- The sink takes the heat of three thyristor modules during a motor start and sheds it before the next.
- Origin at the centre of its rear seats; x across, y up, z forward, in mm.
- Modules: bases 60 × 124 at x = −61, 0 and 61, on a face at z = 65. Each has four M6 screws on 48 × 112 that enter by 10.3.
- Sensor: M3 × 6 thread at (−30, −79) in the same face.
- Fixing: M5 screws from behind at x = ±69, y = −85, 0 and 85, on seats of 14 diameter; they enter by 10.5.
- Room: side walls at x = ±99.5, fan from y = −130 down. Duct walls end 1 above the front face at y = ±96 to ±98, and the sink must pass under them.
- Heat: 4.0 kW for 30 s, four times an hour. About 45 m³/h of air at 40 °C flows upward. The module face may reach 80 °C.
- 3,000 a year, at most 6 kg.

A start brings 3.97 kW × 30 s = 119 kJ, far more than the air removes in that time, so mass comes first. A 30 mm base, 196 wide and 210 long, with its fins weighs about 4.9 kg and stores 4.4 kJ/K. It warms by 27 K. With some 5 K left from the last start its mean reaches about 72 °C.

The module face runs ahead of that mean. At 200 W/mK the heat needs about 8 K to get down through base and fins and 10 K to spread along the length, so the face reaches about 90 °C. As drawn, the sink misses the 80 °C limit by about 10 K. More aluminium can't cure that within 6 kg: the face would still reach about 86 °C. A 25 mm copper plate, soldered to a 5 mm aluminium web with the same fins, would hold about 79 °C but weigh about 11.3 kg, nearly twice the limit. I know of no sink that meets both limits, so the lead engineer must choose before a die is ordered: allow 11.3 kg for the copper base, or cut the start to 20 s. In 20 s the aluminium sink takes 79 kJ and warms by 18 K. With 3 K left from the last start and the same 18 K from mean to face, it reaches about 79 °C. The model below has the 30 mm aluminium base, which suits only the shorter start.

The section is constant along the air flow, which suits extrusion in 6063. Twenty-nine fins taper from 2.4 to 2 mm at a pitch of 5.9 mm and stand up to 35 mm high. I expect 0.11 K/W: a time constant of about 8 minutes, against 15 between starts.

Thin fins can't hold an M5 thread, so two legs 10 mm wide run along x = ±69 for the rear screws.

The length passes the duct walls by 7 mm at each end. After sawing, the module face is milled flat and all holes are drilled and tapped.

The part in CadQuery (millimetres):

```python
"""Heat sink."""

import cadquery as cq

SIDES = (-1, 1)
T = 1.5  # sheet, and its inner bend radius
PAD = 3.5
PITCH = {3: 0.5, 4: 0.7, 5: 0.8, 6: 1, 8: 1.25, 10: 1.5}
MODULE_HOLES = (48, 112)
MODULE_PITCH = 61
MODULE_XS = (-MODULE_PITCH, 0, MODULE_PITCH)
MODULE_SCREWS = [(x + i * MODULE_HOLES[0] / 2, j * MODULE_HOLES[1] / 2) for x in MODULE_XS for i in SIDES for j in SIDES]
SINK_W = 196
SINK_L = 210
SINK_BACK = T + PAD
SINK_D = 70
SINK_BASE = 30
FIN_PITCH, FIN_ROOT, FIN_TIP, EDGE_FIN_X = 5.9, 2.4, 2, 79
FIN_XS, EDGE_FIN_XS = [FIN_PITCH * k for k in range(-10, 11)], [EDGE_FIN_X + FIN_PITCH * k for k in range(4)]
LEG_X, LEG_W, LEG_PROUD, LEG_H = 69, 10, 6, 85
SINK_SCREWS = [(s * LEG_X, h) for s in SIDES for h in (-LEG_H, 0, LEG_H)]  # M5 with a locking patch
SENSOR_AT, TAPPED = (-30, -79), {6: (13, 16), 5: (12, 15), 3: (7, 9)}  # depth of thread and of drill


def sink_section():
    """Fin tips on y = 0; two thick fins take the fixing screws."""
    high = SINK_D - SINK_BACK
    root = high - SINK_BASE
    fins = [(x, FIN_ROOT, FIN_TIP, 0) for x in FIN_XS]
    fins += [(s * LEG_X, LEG_W, LEG_W, 0) for s in SIDES]
    fins += [(s * x, FIN_ROOT, FIN_TIP, LEG_PROUD) for s in SIDES for x in EDGE_FIN_XS]
    comb = [p for x, a, b, tip in sorted(fins) for p in ((x - a / 2, root), (x - b / 2, tip), (x + b / 2, tip), (x + a / 2, root))]
    return [(-SINK_W / 2, root), *comb, (SINK_W / 2, root), (SINK_W / 2, high), (-SINK_W / 2, high)]


high = SINK_D - SINK_BACK
top = cq.Plane(origin=(0, 0, high), xDir=(1, 0, 0), normal=(0, 0, 1))
bottom = cq.Plane(origin=(0, 0, 0), xDir=(1, 0, 0), normal=(0, 0, -1))

sink = cq.Workplane("XZ").polyline(sink_section()).close().extrude(SINK_L / 2, both=True)
for face, places, m in ((top, MODULE_SCREWS, 6), (top, [SENSOR_AT], 3), (bottom, SINK_SCREWS, 5)):
    thread, drill = TAPPED[m]
    sink = sink.copyWorkplane(cq.Workplane(face)).pushPoints(places).cboreHole(m - PITCH[m], m, thread, drill)

result = sink
```
